- Holds the inner end of a drone's arm between two frame plates. Datum: aircraft centre, midway between the plates; x runs out along the arm.
- Plates: aluminium, 42 mm apart, 3 mm thick below and 2 mm above.
- Arm tube: 30 mm outside, 27 mm inside, on the x axis, coming from outboard. It must not turn or pull out, since it keeps the rotor upright.
- Two 7.5 mm harnesses and two 2 mm leads come out of the tube's inner end, then turn upward.
- Room: x from 50 to 130.
- Load: 165 N upward at x = 675, reversing in gusts and landings.
- The plates must not creep under this load.
- Damp, 0 to 50 °C. 240 a year.

The load at x = 675 makes this a moment joint. With the block's middle at x = 87, it is 165 N × 0.588 m = 97 N m. Over the 44.5 mm between the plates' middles, that is about 2.2 kN of shear in each plate.

Screws in clearance holes would hold that by friction alone. So each face has two reamed 4 mm dowel holes for the shear, between four M4 threads that clamp.

The block is milled from 6061-T6, 50 × 40 × 42 mm, and its full height spaces the plates. The bore is 30.2 mm, which leaves room for adhesive. It stops at a shoulder 3 mm from the inner end and goes on at 27 mm, so the harnesses meet no step.

An upright 4 mm hole, reamed for a press-fitted pin, locks the tube. Channels 3.5 mm deep in both faces leave 35 mm there, so a standard 35 mm pin ends flush with their floors.

CAD program (OpenSCAD, mm):

```openscad
// Arm root. The origin is the block's middle, 87 mm out from the aircraft's centre; x runs out along the arm, z up.

$fn = 96;
eps = 0.01;

PITCH = 0.7;  // M4
TAP_DEPTH = 9.5;
TAP_RUNOUT = 2;
BOND = 0.2;
DOWEL_D = 4;
PIN_PRESS = 0.02;  // pins are m6, in holes reamed this much under size
DOWEL_SEAT = 9;
DOWEL_LEAD = 0.3;
LEAD_IN = 0.5;
PLATE_GAP = 42;
ROOT_L = 50;
ROOT_W = 40;
ROOT_SEAT = 3;
ROOT_CORNER = 3;
ROOT_SCREW_D = 4;
ROOT_SCREW_X = 17;
ROOT_SCREW_Y = 15.5;  // two dowels between the screws pass the arm's moment, 2,200 N of shear, to each plate
ROOT_CHANNEL_W = 18;
ROOT_CHANNEL_H = 3.5;
ARM_D = 30;
STUB_WALL = 1.5;

ROOT_SCREWS = [for (i = [-1, 1], j = [-1, 1]) [i * ROOT_SCREW_X, j * ROOT_SCREW_Y]];
ROOT_DOWELS = [for (j = [-1, 1]) [0, j * ROOT_SCREW_Y]];

// The holes go down from z = 0.
module socket(d, depth, lead) {
    rotate_extrude()
        polygon([
            [0, -depth], [d / 2, -depth], [d / 2, -lead],
            [d / 2 + lead + eps, eps], [0, eps]
        ]);
}

// A blind thread, with the tap drill's run-out and point.
module tapped(size, depth = TAP_DEPTH) {
    core = size - PITCH;
    end = depth + TAP_RUNOUT;
    rotate_extrude()
        polygon([
            [0, -end - 0.3 * core], [core / 2, -end], [core / 2, -depth],
            [size / 2, -depth], [size / 2, eps], [0, eps]
        ]);
}

module block() {
    linear_extrude(PLATE_GAP, center = true)
        offset(r = ROOT_CORNER)
            square([ROOT_L - 2 * ROOT_CORNER, ROOT_W - 2 * ROOT_CORNER], center = true);
}

// The arm's bore along x, with a seat at its inner end and a lead-in at its mouth.
module arm_bore() {
    mouth = ROOT_L / 2;
    bore = ARM_D + BOND;
    seat = ROOT_SEAT - mouth;
    stub = ARM_D - 2 * STUB_WALL;
    rotate([0, 90, 0])
        rotate_extrude()
            polygon([
                [0, -mouth - eps], [stub / 2, -mouth - eps], [stub / 2, seat],
                [bore / 2, seat], [bore / 2, mouth - LEAD_IN],
                [bore / 2 + LEAD_IN + eps, mouth + eps], [0, mouth + eps]
            ]);
}

difference() {
    block();
    arm_bore();
    for (side = [0, 1])
        mirror([0, 0, side])
            translate([0, 0, PLATE_GAP / 2]) {
                translate([-ROOT_L / 2 - 1, -ROOT_CHANNEL_W / 2, -ROOT_CHANNEL_H])
                    cube([ROOT_L + 2, ROOT_CHANNEL_W, ROOT_CHANNEL_H + 1]);
                for (p = ROOT_SCREWS)
                    translate(p) tapped(ROOT_SCREW_D);
                for (p = ROOT_DOWELS)
                    translate(p) socket(DOWEL_D - PIN_PRESS, DOWEL_SEAT, DOWEL_LEAD);
            }
    cylinder(d = DOWEL_D - PIN_PRESS, h = PLATE_GAP + 2, center = true);
}
```
